For a painting robot's turret, which has a service window in each side:

- The cover closes one window. The two sides mirror each other.
- Datum: turning axis and underside of the turret; x forward, z up, mm.
- Window: x −302 to 96, z 54 to 377, with a foam seal in a groove round it. The cover seats on metal outside the seal.
- Machined land: x −345 to 139, z 0 to 420. A 3 mm cover lies on the rear face, at x −345.
- M6 threads: x −322, −176, −30 and 116 at z 34 and 397; x −322 and 116 at z 215.
- Load: air at 10 mbar from inside.
- Overspray outside, wiped off with solvent.
- 600 a year.

A flat plate does this job, and laser cutting needs no tool. Stainless 304 can be wiped with solvent for years without paint to lift off.

The pressure is small: 0.398 × 0.323 m × 1,000 Pa = 130 N, or 13 N for each of the ten screws. The 3 mm sheet is there to press the foam evenly between screws up to 182 apart.

The plate measures 484 × 416. It stops 2 short of the land at top and bottom and 3 short in front. At the rear it runs 3 past the turret, to x −348, and so covers the edge of the rear plate and ends flush with it. Holes are 6.6 and corners have a radius of 4. With nothing formed or countersunk, the same plate turned over fits the other side.

CAD program (FreeCAD, mm):

```python
"""Side cover, drawn lying flat: x is the turret's x, y is its height z, and the thickness runs along z."""

import FreeCAD as App
import Part
from FreeCAD import Vector


def grid(us, vs):
    return tuple((u, v) for u in us for v in vs)


CLEAR = {3: 3.4, 4: 4.5, 5: 5.5, 6: 6.6, 8: 9, 10: 11, 12: 13.5, 16: 17.5}
COVER_SHEET = 3
TURRET_REAR = -345
SIDE_COVER = (TURRET_REAR - 3, 136, 2, 418)
SIDE_THREADS = grid((-322, -176, -30, 116), (34, 397)) + grid((-322, 116), (215,))


def panel(u0, u1, v0, v1, thickness, r):
    plate = Part.makeBox(u1 - u0, v1 - v0, thickness, Vector(u0, v0, 0))
    corners = [e for e in plate.Edges if e.BoundBox.ZLength > thickness / 2]
    return plate.makeFillet(r, corners)


def passing(d, spots, thickness):
    return [Part.makeCylinder(CLEAR[d] / 2, thickness + 2, Vector(u, v, -1)) for u, v in spots]


result = panel(*SIDE_COVER, COVER_SHEET, 4).cut(passing(6, SIDE_THREADS, COVER_SHEET))
Part.show(result)
```
